- Covers a service port in a robot's cable drum. Through it a fitter checks the plugs of a circuit board.
- Drum: 260 mm outside diameter. Its wall is straight from the lower rim up to 48 mm, where it rounds into the top.
- Port: 24 mm across, its centre 33 mm above the rim.
- Two flush M3 threads in the wall at the same height, 14 degrees to either side of the port.
- No load; cold air, some dew.
- Comes off with one hand tool.
- 150 a year.

To lie close on a round wall the cover must be curved. Sheet would have to be rolled, and a mould doesn't pay at 150 a year, so it is sintered in PA12, where the curve costs nothing.

It is a 2 mm shell with an inner radius of 130, the drum's own. It runs 22 degrees to either side, about 97 mm across in all, so 18 mm of shell lie beyond each screw, and only the shell's own stiffness holds these ends down. Its height is 29.8 mm, centred on the port: the upper edge ends just under 48, where the drum begins to round, and would stand off if it went higher. Around the port at least 2.9 mm overlap.

Two 3.4 mm holes point at the drum's axis, so the button heads sit square. The corners have a 4 mm radius.

CAD program (CadQuery, mm):

```python
"""Hatch. It covers a port through which the junction board's plugs are checked."""

from math import radians, sin
import cadquery as cq

CLEARANCE = {2: 2.4, 2.5: 2.9, 3: 3.4, 4: 4.5, 5: 5.5, 6: 6.6, 8: 9}  # ISO 273 medium
DRUM_D = 260
HATCH_ARC = 22
HATCH_SCREW_ARC = 14
HATCH_Z = 33
HATCH_H = 30

part = (
    cq.Workplane("XY", origin=(0, 0, HATCH_Z - HATCH_H / 2))
    .circle(DRUM_D / 2 + 2)
    .circle(DRUM_D / 2)
    .extrude(HATCH_H)
)

outline = (
    cq.Workplane("YZ", origin=(0, 0, HATCH_Z))
    .rect(DRUM_D * sin(radians(HATCH_ARC)), HATCH_H - 0.2)
    .extrude(DRUM_D)
    .edges("|X")
    .fillet(4)
)
part = part.intersect(outline)

hole = cq.Workplane("YZ", origin=(0, 0, HATCH_Z)).circle(CLEARANCE[3] / 2).extrude(DRUM_D)
for angle in (-HATCH_SCREW_ARC, HATCH_SCREW_ARC):
    part = part.cut(hole.rotate((0, 0, 0), (0, 0, 1), angle))

result = part
```
